This is the middle joint of the toggle that snaps a breaker's contacts open and shut. Four links and two tension springs meet on it.

Positions from the centre plane, the same on both sides:
- upper links, 1.21 mm thick, inner faces at 1.65 mm, 5.1 mm holes;
- spring loops of 2.4 mm wire, 7.6 mm bore, at 9.8 mm;
- lower links, 1.21 mm thick, inner faces at 14.95 mm, 5.1 mm holes;
- legs of the handle's arm at 16.3 mm, which swing past and keep the lower links on.

Between the upper links runs a lever, 3.04 mm thick. At the end of the closing stroke the pin strikes its edge, which will be cut to suit.

Worst load on each side: 270 N from the spring and 126 N from the lower link, roughly the same way, carried by the upper link. All joints turn under load, greased, for 5,000 operations. 60,000 a year.

Everything here slides under load and one spot takes a blow, so the surface must be hard and the core tough. I cold head the pin from 16MnCr5, case harden it and grind both journals.

A collar in the middle, 7 mm in diameter and 3.3 mm long, sets the upper links apart and leaves the lever 0.13 mm a side. It also meets the lever's edge, so the blow does not fall on a journal.

The journals are 5 mm. Taken at the upper link, the moment is 270 × 7.55 + 126 × 13.3 = 3,700 N·mm, or about 300 MPa, which the hardened steel carries well. The spring loops hang freely on the same diameter.

The pin ends 16.1 mm from the centre. That supports nearly the whole thickness of the lower links and keeps 0.2 mm from the handle's legs. With those legs as keepers, the pin needs no grooves or clips.

CAD program (CadQuery, mm):

```python
"""Knee pin."""

import cadquery as cq

PLAY = 0.2
PIN = 5
ARM_HALF = 16.3
UPPER_X = 1.65
COLLAR = 7

result = (
    cq.Workplane("XY")
    .circle(PIN / 2)
    .extrude(ARM_HALF - PLAY, both=True)
    .union(cq.Workplane("XY").circle(COLLAR / 2).extrude(UPPER_X, both=True))
)
```
